This is the fixed outer member of a rubber torsion spring under a field robot. Distances run inboard from its open mouth.

- Inside, on its axis: a 30 mm square bar turned 45° to the tube, ending at 192 mm.
- Four rubber cords, 16 mm thick, lie from 5 to 190 mm, one between each bar flat and a tube corner. They must be squeezed by about a sixth.
- A mounting plate is joined to the top from 18 to 201 mm.
- The rear is closed by a plug 44.8 mm square and 12 mm deep, which needs a stop. Its 0.8 mm barbs catch 8.8 mm from the tube's end.
- A drive joint passes 50 mm from the axis. The tube ends within 228 mm.
- Twist up to 425 N m under full braking, and 640 N m at the end of the swing, which the cords themselves stop; wet and muddy. 200 a year.

Cord and bar fix the inside width. A circle touching the bar's flat and two walls of a 44 mm square is 13.3 mm across, which squeezes a 16 mm cord by a sixth. Hollow section of 50 × 50 × 3 mm in S355 has that inside as bought, so the tube is sawn from stock. Its corners reach 33.3 mm from the axis, well clear of the drive joint.

The length is 205 mm: the bar's 192, the plug's 12 and 1 mm between them.

The rear is milled to 45.2 mm square for 12 mm. That leaves a 0.6 mm step as the plug's stop and 2.4 mm of wall. A groove 3 mm wide and 0.8 mm deep, starting 8.5 mm from the end, takes the barbs. Its 9 mm corner radius keeps the cutter out of the seat's corners. Both ends have 0.5 mm inner chamfers.

The cords also push the walls outward under braking, and most at the end of the swing, which must be tested up to 640 N m.

The model, in OpenSCAD:

```openscad
// Axle tube. Its open mouth is z = 0, and it runs inboard toward -z.

$fn = 96;
eps = 0.01;

LEAD_IN = 0.5;
TUBE = 50;
TUBE_WALL = 3;
TUBE_R = 5;
TUBE_LENGTH = 205;
TUBE_INSIDE = TUBE - 2 * TUBE_WALL;
TUBE_INSIDE_R = TUBE_R - TUBE_WALL;
SEAT = 45.2;
SEAT_R = 3.5;
PLUG_DEPTH = 12;
CATCH_FROM = 8.5;
CATCH_W = 3;
CATCH_DEPTH = 0.8;
CATCH_R = 9;

// Square bar with rounded corners, growing by flare on every side toward its top.
module rounded_bar(size, r, h, flare = 0) {
    c = size / 2 - r;
    hull()
        for (x = [-c, c], y = [-c, c])
            translate([x, y, 0])
                cylinder(h = h, r1 = r, r2 = r + flare);
}

// 45 degree chamfer cutter, from the bore's size at z = 0 outward to the open face.
module lead_in(size, r) {
    rounded_bar(size, r, LEAD_IN + eps, LEAD_IN + eps);
}

difference() {
    translate([0, 0, -TUBE_LENGTH])
        rounded_bar(TUBE, TUBE_R, TUBE_LENGTH);

    // bore
    translate([0, 0, -TUBE_LENGTH - eps])
        rounded_bar(TUBE_INSIDE, TUBE_INSIDE_R, TUBE_LENGTH + 2 * eps);

    // plug seat
    translate([0, 0, -TUBE_LENGTH - eps])
        rounded_bar(SEAT, SEAT_R, PLUG_DEPTH + eps);

    // lead-ins at the rear and the mouth
    translate([0, 0, LEAD_IN - TUBE_LENGTH])
        mirror([0, 0, 1])
            lead_in(SEAT, SEAT_R);
    translate([0, 0, -LEAD_IN])
        lead_in(TUBE_INSIDE, TUBE_INSIDE_R);

    // catch grooves
    translate([0, 0, CATCH_FROM - TUBE_LENGTH])
        rounded_bar(SEAT + 2 * CATCH_DEPTH, CATCH_R, CATCH_W);
}
```
